An aluminium tube, 100 mm outside, is the mast of a lamp tower. It needs a flange at each end, which joins it to a 10 mm lamp plate and carries the mirrors round it. Datum: the mast's axis and the face on the plate.

- Four M6 screws on a 64 mm radius, at 22.5 degrees and every 90 from there.
- Two 6 mm dowels stand 8 mm out of the plate on the same radius, at 67.5 and 247.5 degrees.
- Eight flat-backed mirrors, one every 45 degrees from 0, lie 72 mm from the axis. Each has an M4 screw 10 mm from the plate.
- An M5 earth screw enters from the plate's side, 60 mm out at -22.5 degrees.
- Leads pass a 50 mm hole in the plate.
- A sideways push loads the joint with 321 N m.
- The mirrors of both ends must line up.
- 600 a year.

Eight mirrors want eight flats, so the flange is an octagon, 144 mm across. Its corners give the M6 screws their room: their centres are 14 mm outside the tube, which leaves 9 mm between head and tube for the weld.

It is laser-cut from 15 mm 6061-T6, the tube's own alloy. A mill then sinks a seat, 100.3 mm wide and 5 mm deep, which centres the tube and leaves 10 mm of plate beneath it. The 321 N m puts at most 2.5 kN on one screw. An 80 mm bore passes the leads.

One dowel has a close round hole and the other a slot along the radius, so the pair sets the angle without fighting over its pitch. A laser can't hold such fits through 15 mm of plate, so both are made on the mill in the same clamping as the seat: the hole is drilled and reamed to 6.03 mm, and the slot is milled 6.1 mm wide. The same two line up both flanges in the welding fixture. The M4 threads in the flats are 9 mm deep, and are drilled after welding because heat moves the flange.

CAD program (FreeCAD, mm):

```python
"""Mast flange."""

import FreeCAD as App
import Part
from FreeCAD import Vector
import math


def sind(angle):
    return math.sin(math.radians(angle))


def cosd(angle):
    return math.cos(math.radians(angle))


def ring(radius, angles):
    return [Vector(radius * cosd(a), radius * sind(a), 0) for a in angles]


CLEAR = {3: 3.4, 4: 4.5, 5: 5.5, 6: 6.6}  # ISO 273 medium clearance holes
LAMP_ANGLES = range(0, 360, 45)
MAST_D = 100
MAST_SEAT = 5
MAST_PLAY = 0.3
FLANGE_AF, FLANGE_T, FLANGE_BORE = 144, 15, 80
FLANGE_BOLTS, FLANGE_DOWELS = ring(64, [22.5 + 90 * k for k in range(4)]), ring(64, (67.5, 247.5))
MAST_EARTH = ring(60, [-22.5])
DOWEL_SLIP = 6.03
DOWEL_SLOT = (8, 6.1)
REFLECTOR_SCREW = 10


def holes(points, diameter):
    """Cylinders for round holes through the flange."""
    return [Part.makeCylinder(diameter / 2, FLANGE_T, p) for p in points]


def rod(diameter, start, end):
    """A cylinder along z."""
    return Part.makeCylinder(diameter / 2, end - start, Vector(0, 0, start))


def dowel_slot():
    length, width = DOWEL_SLOT
    r = width / 2
    c = (length - width) / 2
    slot = Part.Wire([
        Part.LineSegment(Vector(-c, -r, 0), Vector(c, -r, 0)).toShape(),
        Part.Arc(Vector(c, -r, 0), Vector(c + r, 0, 0), Vector(c, r, 0)).toShape(),
        Part.LineSegment(Vector(c, r, 0), Vector(-c, r, 0)).toShape(),
        Part.Arc(Vector(-c, r, 0), Vector(-c - r, 0, 0), Vector(-c, -r, 0)).toShape(),
    ])
    solid = Part.Face(slot).extrude(Vector(0, 0, FLANGE_T))
    centre = FLANGE_DOWELS[1]
    angle = math.degrees(math.atan2(centre.y, centre.x))
    solid.Placement = App.Placement(centre, App.Rotation(Vector(0, 0, 1), angle))
    return solid


def make_mast_flange():
    """One dowel has a round hole and the other a slot, by which the welding fixture also lines up the two flanges."""
    corners = ring(FLANGE_AF / 2 / cosd(22.5), [a + 22.5 for a in LAMP_ANGLES])
    outline = Part.makePolygon(corners + corners[:1])
    flange = Part.Face(outline).extrude(Vector(0, 0, FLANGE_T))

    cutters = holes([Vector(0, 0, 0)], FLANGE_BORE)
    cutters += holes(FLANGE_BOLTS, CLEAR[6])
    cutters += holes(FLANGE_DOWELS[:1], DOWEL_SLIP)
    cutters += holes(MAST_EARTH, 5)
    cutters.append(dowel_slot())
    for point, inward in zip(ring(FLANGE_AF / 2, LAMP_ANGLES), ring(-1, LAMP_ANGLES)):
        cutters.append(Part.makeCylinder(4 / 2, 9, point + Vector(0, 0, REFLECTOR_SCREW), inward))
    flange = flange.cut(cutters)

    flange = flange.cut(rod(MAST_D + MAST_PLAY, FLANGE_T - MAST_SEAT, FLANGE_T))
    return flange.removeSplitter()


result = make_mast_flange()
Part.show(result)
```
